This cover closes the gear end of a two-shaft vacuum pump and holds its splash oil. Datum: the joint face, z outward, with x = 0 midway between the shafts at x ±67.5 mm.

- Bearing plate: an oval of radius 156 about both shafts. Its O-ring groove is 5.2 wide, on radius 126.5.
- Eight M12 × 60 socket screws at (±194.4, ±59.2) and (±103.7, ±135.2), into threads that begin 21 behind the joint.
- Two 10 mm dowels, 11 proud, at (126.7, 126.9) and (−184.9, −76.2). Pitches may differ by 0.11.
- Inside: gears of 140 diameter, a disc of 176 on the shaft at +67.5 up to z 99, and screw heads up to z 129.
- Oil level 73 below the shafts, shown by an M33 × 1.5 glass. M16 × 1.5 plugs fill and drain it, also with +x down.
- Vacuum inside, up to 80 °C.
- 400 a year.

The cover must be tight and stiff, and leave keys room at eight screws. Grey iron, sand-cast with the joint down over one core, suits this hollow shape.

It is 150 mm long, which leaves 10 mm beyond the screw heads. The oval tapers from 156 to 143 mm radius, so it draws from the mould. Taken as a clamped plate of about 266 × 400 mm, the 11 mm end wall sees roughly 27 MPa under 1 bar, before the local rise at the glass.

Eight flutes let the screw heads sit 18 mm from the joint with a straight way for the key. The mouth's radius of 120 mm leaves a flat land on both sides of the O-ring groove. One dowel hole is round and the other a slot with 0.25 mm of float each way, which takes up the pitch error.

Bosses inside lengthen the threads of filler, drain and glass. The side drain has its pad outside. The glass is centred on the oil level.

CAD program (build123d, mm):

```python
"""Gear cover."""

from functools import cache
from math import atan, cos, degrees, radians, sin, tan
from build123d import *

CENTRES = 135
ROTOR_X = CENTRES / 2
BODY_R = 156                    # housing, plates and covers share one oval
PLATE_T = 21
WALL = 11
EDGE_R, ROOT_R = 4, 3           # of cast edges and inside corners
EDGE_BREAK = 0.5                # chamfer on the cut edges that a hand meets
DRAFT = 1.1                     # degrees, on cast walls that have no taper of their own
BOLT_R, BOLT_ANGLES, DOWEL_ANGLE = 140, (25, 75), 65
LOWER_DOWEL_ANGLE = 213         # not opposite the upper one, so that no plate or cover goes on upside down
DOWEL_D = 10
DOWEL_L = 50
DOWEL_IN = 18
COVER_DOWEL_D = DOWEL_D + 0.1
DOWEL_FLOAT = 0.25              # each way, in the lower dowel's slot; the pitches of two pieces differ by 0.11 at most
COVER_DOWEL_L = DOWEL_L - DOWEL_IN - PLATE_T + 0.5
COVER_FLANGE_T, BOLT_SEAT_Z, BOLT_SEAT_D = 20, 18, 20
COVER_MOUTH_R = 120
NOTCH_R, NOTCH_WALL, LIP_R = 17, 9, 6
SHALLOW_NOTCH = [(74, 175), (85, 119), (120, 119), (172, 175)]
SIDE_NOTCH = [(199, 135), (174, 43), (245, 27), (245, 135)]
GEAR_COVER_L, GEAR_COVER_END_R, GEAR_COVER_EDGE_R = 150, 143, 22
GEAR_COVER_TAPER = degrees(atan((BODY_R - GEAR_COVER_END_R) / GEAR_COVER_L))
NOTCH_INSET = 4.5               # long flutes begin this much smaller, and open out with their draft
FILL_ANGLE, FILL_Z, SIDE_PLUG_Z, DRAIN_Z = 135, 32, 22, 42
PLUG_BOSS_D, SIDE_PLUG_R = 32, 158
OIL_LEVEL = -73
CLEAR = {3: 3.4, 5: 5.5, 6: 6.6, 8: 9, 12: 13.5}
PLUG_D = 16
PLUG_L = 12
PLUG_HEAD_T = 3
PLUG_SPOT_D = 25
PLUG_SINK = 2.5
PLUG_THREAD_L = 24
GLASS_D = 33
GLASS_SPOT_D = 50
GLASS_SEAL_T = 2
UP = (Align.CENTER, Align.CENTER, Align.MIN)
DOWN = (Align.CENTER, Align.CENTER, Align.MAX)


def at(z):
    return Pos(0, 0, z)


def polar(r, angle, x=0):
    return x + r * cos(radians(angle)), r * sin(radians(angle))


def radial(x, r, angle, z):
    """A seat on a round wall about (x, 0), its z pointing outward."""
    return Pos(*polar(r, angle, x), z) * Rot(0, 0, angle) * Rot(0, 90, 0)


def lean(length, angle=DRAFT):
    return length * tan(radians(angle))


def gear_cover_r(z):
    return BODY_R + (GEAR_COVER_END_R - BODY_R) * z / GEAR_COVER_L


def flipped(points, sx, sy):
    return [(sx * x, sy * y) for x, y in points][::sx * sy]


QUARTERS = [(1, 1), (-1, 1), (-1, -1), (1, -1)]
BOLTS = [p for q in QUARTERS for p in flipped([polar(BOLT_R, a, ROTOR_X) for a in BOLT_ANGLES], *q)]
DOWELS = [polar(BOLT_R, DOWEL_ANGLE, ROTOR_X), polar(BOLT_R, LOWER_DOWEL_ANGLE, -ROTOR_X)]
DOWEL_SLOT = Plane(DOWELS[1], Vector(DOWELS[0]) - Vector(DOWELS[1])).location    # its x points to the upper dowel
GEAR_FLUTES = [(flipped(notch, *q), NOTCH_INSET) for notch in (SHALLOW_NOTCH, SIDE_NOTCH) for q in QUARTERS]
FLIP = Rot(180, 0, 0)
GEAR_COVER_PLUGS = [radial(-ROTOR_X, gear_cover_r(FILL_Z) - PLUG_SINK, FILL_ANGLE, FILL_Z),    # filler
                    radial(ROTOR_X, SIDE_PLUG_R, 0, SIDE_PLUG_Z),                              # drain for horizontal flow
                    radial(0, gear_cover_r(DRAIN_Z) - PLUG_SINK, 270, DRAIN_Z)]                # drain
GLASS_PORT = Pos(0, OIL_LEVEL, GEAR_COVER_L - GLASS_SEAL_T)


def outline(points, plane=Plane.XY, r=0):
    """A closed outline on a plane, its corners rounded by r."""
    area = sum(a[0] * b[1] - a[1] * b[0] for a, b in zip(points, [*points[1:], points[0]]))
    with BuildSketch(plane) as sketch:
        Polygon(*(points if area > 0 else points[::-1]), align=None)
        if r:
            fillet(sketch.vertices(), r)
    return sketch.sketch


def plan(points, r=0):
    """An outline seen from above, from its half on +y."""
    return outline(points + flipped(points, 1, -1), r=r)


def oval(r, plane=Plane.XY):
    with BuildSketch(plane) as sketch:
        SlotCenterToCenter(CENTRES, 2 * r)
    return sketch.sketch


def drafted(sketch, height, angle=DRAFT):
    """A level sketch drawn up by a height, or down, narrowing by the angle."""
    base = Plane.XY.offset(sketch.face().center().Z)
    with BuildPart() as prism:
        extrude(sketch, height, dir=(0, 0, 1))
        draft(prism.faces().filter_by(Axis.Z, reverse=True), base, angle if height > 0 else -angle)
    return prism.part


def flutes(shapes, end, wall=0):
    """The flutes that give the key room at a cover's screws; with a wall, what stands round them in the rooms."""
    with BuildPart() as part:
        for points, inset in shapes:
            rim = outline(points, r=NOTCH_R).wire()
            add(drafted(Face(rim if wall == inset else rim.offset_2d(wall - inset)), end + 1, -DRAFT))
        if not wall:
            split(bisect_by=Plane.XY.offset(COVER_FLANGE_T))
            fillet(part.edges().group_by(Axis.Z)[0], ROOT_R)
    return part.part


def sharp_edges(body):
    faces = {}
    for face in body.faces():
        for edge in face.edges():
            faces.setdefault(edge, []).append(face)
    return [edge for edge, pair in faces.items() if len(pair) == 2 and pair[0].normal_at(edge @ 0.5).dot(pair[1].normal_at(edge @ 0.5)) < 0.99]


def rims(body, places):
    """The outer edges of a body's flat faces, each in the plane of a place and nearest to it."""
    flats = body.faces().filter_by(GeomType.PLANE)
    level_with = lambda plane: flats.filter_by(plane).filter_by(lambda f: abs(plane.to_local_coords(f.center()).Z) < 1e-3)
    return [edge for place in places for edge in level_with(Plane(place)).sort_by_distance(place.position)[0].outer_wire().edges()]


@cache
def boss(d, height, angle=8):
    """A cast boss with a rounded edge, widening down from z = 0."""
    with BuildPart() as part:
        Cone(d / 2 + lean(height, angle), d / 2, height, align=DOWN)
        fillet(part.edges().sort_by(Axis.Z)[-1], 2)
    return part.part


def with_roots(body, features, r, mode=Mode.ADD):
    """A body with ribs or bosses on it, or a cored room with them in it; their roots are rounded by r."""
    with BuildPart() as whole:
        add(body)
        add(features, mode=mode)
        fillet(new_edges(body, *features, combined=whole.part), r)
    return whole.part


def inner_boss(port, d=PLUG_BOSS_D - 2, depth=PLUG_L, height=WALL):
    """The boss that lengthens a port's thread inside a cored room"""
    return port * at(-depth) * FLIP * boss(d, height)


def fluted_room(plain_room, walls):
    """A cored room with the walls of the flutes standing in it, and all its corners rounded"""
    with BuildPart() as room:
        add(plain_room)
        add(walls, mode=Mode.SUBTRACT)
        fillet([edge for edge in sharp_edges(room.part) if edge.bounding_box().size.Z > 1], EDGE_R + 1)
        fillet(sharp_edges(room.part), ROOT_R)
    return room.part


def sump_room(r, end, angle, shapes):
    """The oil room of a cover, and its mouth in the flange"""
    with BuildPart() as room:
        extrude(oval(COVER_MOUTH_R), COVER_FLANGE_T)
        add(flutes(shapes, end, NOTCH_WALL + EDGE_R), mode=Mode.SUBTRACT)
        fillet([edge for edge in sharp_edges(room.part) if edge.bounding_box().size.Z > 1], NOTCH_R)
        add(fluted_room(drafted(oval(r, Plane.XY.offset(COVER_FLANGE_T)), end - COVER_FLANGE_T, angle), flutes(shapes, end, NOTCH_WALL)))
    return room.part


def dowel_seats(d):
    """A round hole for the upper dowel, and for the lower one a slot in line with it."""
    with BuildSketch() as seats:
        with Locations(DOWELS[0]):
            Circle(d / 2)
        with Locations(DOWEL_SLOT):
            SlotCenterToCenter(2 * DOWEL_FLOAT, d)
    return seats.sketch


@cache
def plug_port(depth=PLUG_THREAD_L):
    """Spot face and thread M16 x 1.5."""
    with BuildPart() as hole:
        Cylinder(PLUG_SPOT_D / 2, 2 * PLUG_HEAD_T, align=UP)
        Cylinder(PLUG_D / 2, depth, align=DOWN)
    return hole.part


@cache
def cover_holes():
    """Screw holes with their spot faces, and dowel holes."""
    with BuildPart() as holes:
        with Locations(*((x, y, BOLT_SEAT_Z) for x, y in BOLTS)):
            Cylinder(CLEAR[12] / 2, BOLT_SEAT_Z, align=DOWN)
            Cylinder(BOLT_SEAT_D / 2, COVER_FLANGE_T + ROOT_R - BOLT_SEAT_Z, align=UP)
        extrude(dowel_seats(COVER_DOWEL_D), COVER_DOWEL_L)
    return holes.part


def lips(body, below):
    """The sharp edges of a cover between its joint face and a height."""
    return [edge for edge in sharp_edges(body) if 1 < edge.center().Z < below]


@cache
def gear_cover_body():
    """The outside of the gear cover."""
    with BuildPart() as body:
        add(drafted(oval(BODY_R), GEAR_COVER_L, GEAR_COVER_TAPER))
        fillet(body.edges().group_by(Axis.Z)[-1], GEAR_COVER_EDGE_R)
        add(flutes(GEAR_FLUTES, GEAR_COVER_L), mode=Mode.SUBTRACT)
        fillet(lips(body.part, GEAR_COVER_L + 1), LIP_R)
        with BuildSketch(Plane(GEAR_COVER_PLUGS[1] * at(PLUG_SINK) * Rot(0, -DRAFT, 0))):    # the side plug's pad runs down to the joint
            Circle(PLUG_BOSS_D / 2)
            add(plan([polar(PLUG_BOSS_D / 2, 95), (PLUG_BOSS_D, PLUG_BOSS_D / 2 / cos(radians(5)) + lean(PLUG_BOSS_D, 5))]))
        extrude(amount=-WALL)
        split(bisect_by=Plane.XY)
        fillet(lips(body.part, GEAR_COVER_L / 2), 2)
    return body.part


@cache
def gear_cover_room():
    room = sump_room(gear_cover_r(COVER_FLANGE_T) - WALL, GEAR_COVER_L - WALL, GEAR_COVER_TAPER, GEAR_FLUTES)
    return with_roots(room, [inner_boss(GLASS_PORT, GLASS_SPOT_D), *map(inner_boss, GEAR_COVER_PLUGS[::2])], 2, Mode.SUBTRACT)


with BuildPart() as cover:
    add(gear_cover_body())
    chamfer(rims(cover.part, [FLIP]), EDGE_BREAK)
    add(gear_cover_room(), mode=Mode.SUBTRACT)
    with Locations(*GEAR_COVER_PLUGS):
        add(plug_port(), mode=Mode.SUBTRACT)
    with Locations(GLASS_PORT * at(GLASS_SEAL_T)):
        CounterBoreHole(GLASS_D / 2, GLASS_SPOT_D / 2, GLASS_SEAL_T, 2 * WALL)
    add(cover_holes(), mode=Mode.SUBTRACT)

result = cover.part
```
